This part closes a robot's beam from below and supports the cabling behind it. Depth is measured rearwards from the beam's middle plane, x from the centre. End plates have their undersides 430.2 mm above the bench, with M4 threads at x ±295, 30 mm forward and 20 mm rearward. In front, a sliding arm passes with its underside at 438 mm. Behind, a drag chain 28 mm wide runs at depth 88 mm, its fixed end screwed down at x 4 and -6. A terminal strip has screws 115 mm apart about x 140, depth 90 mm. Its cover comes down behind the shelf at depth 112 mm, with M4 screws at x 95 and 185, 441 mm above the bench. An earth lug needs an M4 stud at x 45, depth 62 mm. Two 8 mm harnesses come up at x -280, depth 64 mm. The columns stand 600 mm apart. Chain, cables and terminals weigh about 10 N; we need 200 a year.

One sheet can be both the beam's floor and the cable shelf. It is 1.2 mm steel, 599.4 mm long, and reaches from 50 mm in front of the middle plane to 112 mm behind it.

It hangs from its ends, so the edges are turned up. The rear lip is 20 mm high and also keeps the chain in. The front lip is only 7 mm high, which leaves 2 mm under the sliding arm. With about 20 N on it, its own weight included, it sags about 0.1 mm as a beam between its ends; without lips that would be about 11 mm. The rear edge lies 92 mm behind the nearest screws and will dip further, which is to be tested.

A 22 mm hole takes a grommet for the harnesses, and pairs of 4 mm holes take their ties. Clinch nuts hold chain, terminals and their cover, as 1.2 mm sheet is too thin for threads. The blank is laser cut, edge-broken, bent and powder coated, but stays bare round the earth stud, where the lug must touch metal.

CAD program (build123d, mm):

```python
"""Trough. Closes the beam from below, and runs on behind it to carry the drag chain."""

import math
from collections import namedtuple
from functools import cache
from build123d import *

UP = (0, 0, 1)
FRONT = (0, -1, 0)
BOTH = (-1, 1)
CLEAR = {3: 3.4, 4: 4.5, 5: 5.5, 6: 6.6, 8: 9.0}
CLINCH = {3: (4.2, 6.3, 1.5), 4: (5.4, 7.9, 2.0)}  # hole, body, height
THIN = 1.2
SEAM = 0.3
EDGE_BREAK, SHORT_EDGE = 0.25, 30  # covers too large to tumble have their cut edges broken before they are coated
BASE_HALF = 300
GROMMET_HOLE = 22
STRIP_PITCH = 5
BRIDGE_WAYS = {"earth": 2, "Z motor": 4, "X motor": 4, "brake": 2, "valve": 2, "Z home": 3, "X home": 3}  # the terminal strip's groups: a way for each core
STRIP_WAYS = sum(BRIDGE_WAYS.values())
STRIP_HOLES = (STRIP_WAYS + 3) * STRIP_PITCH
BRIDGE_Y = 690
BRIDGE_HALF = 50
BRIDGE_UNDER = 429
END_PLATE_T = 10
COVER_SCREW_X = BASE_HALF - END_PLATE_T / 2
TROUGH_REAR, TROUGH_SCREW_YS, TROUGH_HOLE = 112, (-30, 20), (-280, 64)
HARNESS_TIE_XS = (-170, -80)
HARNESS_TIE_W = 18.2
BRIDGE_STRIP_AT, BRIDGE_EARTH_AT = (140, 90), (45, 62)
JUNCTION_HALF = 70
CHAIN_Y = 778
CHAIN_START = 10
CHAIN_SCREWS = (6, 16)
Drilling = namedtuple("Drilling", "kind at way d depth through pitch")


def drilled(points, way, d, depth, through=True):
    return [Drilling("drill", p, way, d, depth, through, 0) for p in points]


def pilot(hole):
    """Diameter and depth of the drill that goes first."""
    if hole.kind == "tap":
        return round(hole.d - hole.pitch + 0.001, 1), hole.depth + (0 if hole.through else 3 * hole.pitch)
    return hole.d - 0.2 * (hole.kind == "ream"), hole.depth


@cache
def hole_form(hole):
    d, depth = pilot(hole)
    point = 0 if hole.through or hole.kind in ("sink", "bore", "fit", "lead") else d / 2 / math.tan(math.radians(59))
    step = [(d / 2, hole.depth), (d / 2, depth)] if depth > hole.depth else []
    with BuildPart(mode=Mode.PRIVATE) as form:
        turn([(0, 0), (hole.d / 2, 0), *[(hole.d / 2, hole.depth)] * (hole.kind != "lead"), *step, (0, depth + point)])
    return form.part


def drill(holes):
    """Cuts the listed holes in the part that is being built."""
    add([Plane(h.at, z_dir=h.way).location * hole_form(h._replace(at=None, way=None)) for h in holes], mode=Mode.SUBTRACT)


def outline(points, plane=Plane.XY, radii=None):
    """A sketch of a polygon; radii rounds the corners that it names by their place in the list."""
    with BuildSketch(plane, mode=Mode.PRIVATE) as sketch:
        area = sum(a[0] * b[1] - a[1] * b[0] for a, b in zip(points, [*points[1:], points[0]]))
        Polygon(*(points if area > 0 else points[::-1]), align=None)
        for k, radius in (radii or {}).items():
            fillet(sketch.vertices().sort_by_distance((*points[k], 0))[0], radius)
    return sketch.sketch


def turn(profile, mode=Mode.ADD):
    """Revolves (radius, z) points about Z."""
    revolve(outline(profile, Plane.XZ), Axis.Z, mode=mode)


def fold(points, t, along, span):
    """Bent sheet that runs along X, Y or Z over span. The metal lies left of the line through the points."""
    ways = [(Vector(b) - Vector(a)).normalized() for a, b in zip(points, points[1:])]
    inner, radii = [], {}
    for k, p in enumerate(points):
        a, b = ways[max(k - 1, 0)], ways[min(k, len(ways) - 1)]
        q = Vector(p) + Vector(-a.Y - b.Y, a.X + b.X) * (t / (1 + a.dot(b)))
        inner.append((q.X, q.Y))
        if 0 < k < len(ways):
            radii[k], radii[2 * len(points) - 1 - k] = (2 * t, t) if a.cross(b).Z > 0 else (t, 2 * t)
    plane = {"X": Plane.YZ.offset(span[0]), "Y": Plane.XZ.offset(-span[1]), "Z": Plane.XY.offset(span[0])}[along]
    extrude(outline([*points, *inner[::-1]], plane, radii), span[1] - span[0], dir=plane.z_dir)


def break_edges(cover, t, size):
    """Chamfers a sheet's cut edges on both faces. Round holes stay square for their nuts; the break on short edges is not drawn"""
    across = lambda edge: abs(edge.length - t) < 0.001
    cut = [face for face in cover.faces() if SHORT_EDGE < face.area / t < face.outer_wire().length / 2 and any(map(across, face.edges()))]
    if size:
        chamfer([edge for face in cut for edge in face.edges() if not across(edge) and not edge.is_closed], size)


def about(half, middle=0):
    return middle - half, middle + half


def level(points, z):
    return [(x, y, z) for x, y in points]


TROUGH_SCREWS = [(s * COVER_SCREW_X, y) for s in BOTH for y in TROUGH_SCREW_YS]
BRIDGE_STRIP_SCREWS = [(x, BRIDGE_STRIP_AT[1]) for x in about(STRIP_HOLES / 2, BRIDGE_STRIP_AT[0])]
CHAIN_FOOT_SCREWS = [(CHAIN_START - x, CHAIN_Y - BRIDGE_Y) for x in CHAIN_SCREWS]
JUNCTION_SCREWS = [(x, TROUGH_REAR, BRIDGE_UNDER + 12) for x in about(JUNCTION_HALF - 25, BRIDGE_STRIP_AT[0])]
edge_break = EDGE_BREAK

with BuildPart() as trough:
    fold([(-BRIDGE_HALF, BRIDGE_UNDER + 7), (-BRIDGE_HALF, BRIDGE_UNDER), (TROUGH_REAR, BRIDGE_UNDER), (TROUGH_REAR, BRIDGE_UNDER + 20)], THIN, "X", about(BASE_HALF - SEAM))
    for points, d in ((TROUGH_SCREWS, CLEAR[4]), ([TROUGH_HOLE], GROMMET_HOLE), (BRIDGE_STRIP_SCREWS, CLINCH[4][0]), (CHAIN_FOOT_SCREWS, CLINCH[3][0]), ([BRIDGE_EARTH_AT], 4)):
        drill(drilled(level(points, BRIDGE_UNDER), UP, d, THIN))
    drill(drilled([(x, y, BRIDGE_UNDER) for x in HARNESS_TIE_XS for y in about(HARNESS_TIE_W / 2, TROUGH_HOLE[1])], UP, 4, THIN))
    drill(drilled(JUNCTION_SCREWS, FRONT, CLINCH[4][0], THIN))
    break_edges(trough, THIN, edge_break)

result = trough.part
```
